A toothed belt steers a cutter's knife. This is the driven wheel on the hollow spindle. Datum: the spindle axis and the top face of the ring that the wheel stands on.

- The motor's wheel has 20 teeth, HTD 3M profile. The ratio must be exactly 3 to 1.
- The belt is 9 mm wide and its back lies 1.2 mm outside the tooth tips.
- The ring below is 60.5 mm across and guides the belt's lower edge. Nothing guides the upper edge yet.
- The spindle is 44.97 mm across, with a 2 mm wide key that stands out to radius 23.3.
- A threaded collar, 52 mm across, clamps the wheel from above at height 12.
- 0.95 N m, 1,000 rpm, reversing constantly, in card dust.
- We need 400 a year.

Three to one on 20 teeth means 60 teeth: 57.3 mm pitch diameter and 56.5 mm over the tips. The toothed part is 10 mm high for a 9 mm belt.

The upper flange is part of the wheel. It is 60.5 mm across, so it stands 0.8 mm beyond the belt's back, and above its 1 mm rim it tapers to the collar's 52 mm. Total height is the 12 mm available.

The wheel is 6061-T6, light for constant reversing, and anodised. At 400 a year the teeth need no special hob. Their round bottoms are drilled in an oversize blank, milling the outside opens them, and a slim cutter shapes flanks and tips.

The bore is 45 mm with a broached 2 mm keyway to radius 23.5, which clears the key's top by 0.2 mm and leaves about 3.5 mm of metal under the tooth grooves.

The part in CadQuery (millimetres):

```python
"""Pulley."""

import math
import cadquery as cq

LEAD = 0.3  # lead-in chamfer at both ends of the bore
MAIN = (45, 58, 7)
KEY_W = 2
KEY_HUB = 23.5
FLANGE_D = 60.5
FLANGE_T = 1
FLANGE_CONE = 2
COLLAR_D = 52
BELT_PITCH = 3
BELT_CORD = 0.38
PULLEY_TEETH, TEETH_W = 60, 10
GROOVE_R, GROOVE_H, GROOVE_FLANK, TIP_R = 0.9, 1.28, 7, 0.3  # HTD 3M groove: bottom radius, depth, flank angle, tip radius
PULLEY_D = PULLEY_TEETH * BELT_PITCH / math.pi - 2 * BELT_CORD


def polar(r, angle):
    return r * math.cos(math.radians(angle)), r * math.sin(math.radians(angle))


def turned(line):
    """A solid turned about Z from its outer line of (diameter, z), rising."""
    points = [(0, line[0][1])] + [(d / 2, z) for d, z in line] + [(0, line[-1][1])]
    return cq.Workplane("XZ").polyline(points).close().revolve(360, (0, 0, 0), (0, 1, 0))


def groove_centre(outside_d):
    return outside_d / 2 - GROOVE_H + GROOVE_R


def toothed(outside_d, teeth, width):
    """An HTD 3M pulley: round-bottomed grooves whose flanks flare into rounded tips."""
    back, side = polar(GROOVE_R, 90 - GROOVE_FLANK)
    out, flare = polar(GROOVE_H, GROOVE_FLANK)
    groove = (
        cq.Workplane("XY")
        .moveTo(-back, side)
        .lineTo(out - back, side + flare)
        .lineTo(out - back, -side - flare)
        .lineTo(-back, -side)
        .threePointArc((-GROOVE_R, 0), (-back, side))
        .close()
        .extrude(width)
    )
    grooves = (
        cq.Workplane("XY")
        .polarArray(groove_centre(outside_d), 0, 360, teeth)
        .eachpoint(groove.val())
    )
    return (
        cq.Workplane("XY")
        .circle(outside_d / 2)
        .extrude(width)
        .cut(grooves)
        .edges("|Z")
        .filter(lambda e: math.hypot(e.Center().x, e.Center().y) > outside_d / 2 - 0.01)
        .fillet(TIP_R)
    )


PULLEY_H = TEETH_W + FLANGE_CONE
PULLEY_FLANGE = [(FLANGE_D, TEETH_W), (FLANGE_D, TEETH_W + FLANGE_T), (COLLAR_D, PULLEY_H)]
PULLEY_IN = [
    (MAIN[0] + 2 * LEAD, 0),
    (MAIN[0], LEAD),
    (MAIN[0], PULLEY_H - LEAD),
    (MAIN[0] + 2 * LEAD, PULLEY_H),
]

keyway = cq.Workplane("XY").box(KEY_HUB, KEY_W, PULLEY_H, centered=(False, True, False))

result = (
    toothed(PULLEY_D, PULLEY_TEETH, TEETH_W)
    .union(turned(PULLEY_FLANGE))
    .cut(turned(PULLEY_IN))
    .cut(keyway)
)
```
